The front of a portable bench vacuum pump carries its gauge and its on/off switch. This panel closes the steel shell there and holds both.

- Shell opening: 189.6 x 97.6 mm, corner radius 25.8 mm. Its centre is the datum, x to the right and z up.
- Gauge at (-49.5, 14): 40 mm case, 46 mm bezel.
- Snap-in switch at (63, -26.2): 18 mm body, 20.6 mm bezel. A key 2 mm wide on top reaches 9.6 mm from the axis.
- Four cleats inside the shell have 4.2 mm holes at (0, 41.8), (-87.8, -14.5), (87.8, -14.5) and (-32, -41.8). Their faces lie 1.2 mm behind the shell's edge, and the panel should end flush with that edge.
- It carries the 54 g gauge and finger pressure on the switch, and stays in place when the pump is serviced from behind.
- Damp laboratory rooms, 5 to 40 °C.
- At most 180 g.
- 3,000 a year. Our press tools take parts up to 100 mm across.

At 188.4 mm long, the panel is too large for the press tools, so it is laser-cut from flat DC01 steel. Powder coating protects it from damp.

The sheet is 1.2 mm thick, which brings its face flush with the shell. It weighs 16,060 mm² x 1.2 mm x 7.85 g/cm³ = 151 g. A 2 mm sheet would weigh 252 g and stand 0.8 mm proud.

A gap of 0.6 mm runs all round. M3 studs welded to the back go through the cleats, whose 4.2 mm holes leave play to centre the panel in that gap. The front therefore has only two openings.

The gauge hole is 40.5 mm, and the bezel covers its edge by 2.75 mm. The switch hole is cut at 18.4 mm because 0.06 mm of powder on each side brings it down to about 18.3, still free of the 18 mm body. A 2.4 mm notch at the top takes the key, so the switch can't turn.

The part in CadQuery (millimetres):

```python
"""Front panel, drawn lying flat about its centre: the brief's z is y here, and the outer face is at z = SHEET.
GAUGE_Z, SWITCH_Z and MID_Z are heights above the bench."""

import cadquery as cq

LENGTH, HEIGHT, CORNER, SHEET = 192, 100, 27, 1.2
PANEL_GAP = 0.6
FOOT_H = 12.5
MID_Z = FOOT_H + HEIGHT / 2
GAUGE_X, GAUGE_Z, GAUGE_HOLE = -49.5, 76.5, 40.5
SWITCH_X, SWITCH_Z, SWITCH_HOLE, SWITCH_KEY = 63, 36.3, 18.4, 2.4


def panel_blank():
    inset = SHEET + PANEL_GAP
    return (
        cq.Workplane("XY")
        .box(LENGTH - 2 * inset, HEIGHT - 2 * inset, SHEET, centered=(True, True, False))
        .edges("|Z")
        .fillet(CORNER - inset)
    )


key_height = SWITCH_HOLE / 2 + 0.7

panel = (
    panel_blank()
    .faces(">Z")
    .workplane(origin=(0, 0, 0))
    .pushPoints([(GAUGE_X, GAUGE_Z - MID_Z)])
    .hole(GAUGE_HOLE)
    .pushPoints([(SWITCH_X, SWITCH_Z - MID_Z)])
    .hole(SWITCH_HOLE)
    .pushPoints([(SWITCH_X, SWITCH_Z - MID_Z + key_height / 2)])
    .rect(SWITCH_KEY, key_height)
    .cutThruAll()
)

result = panel
```
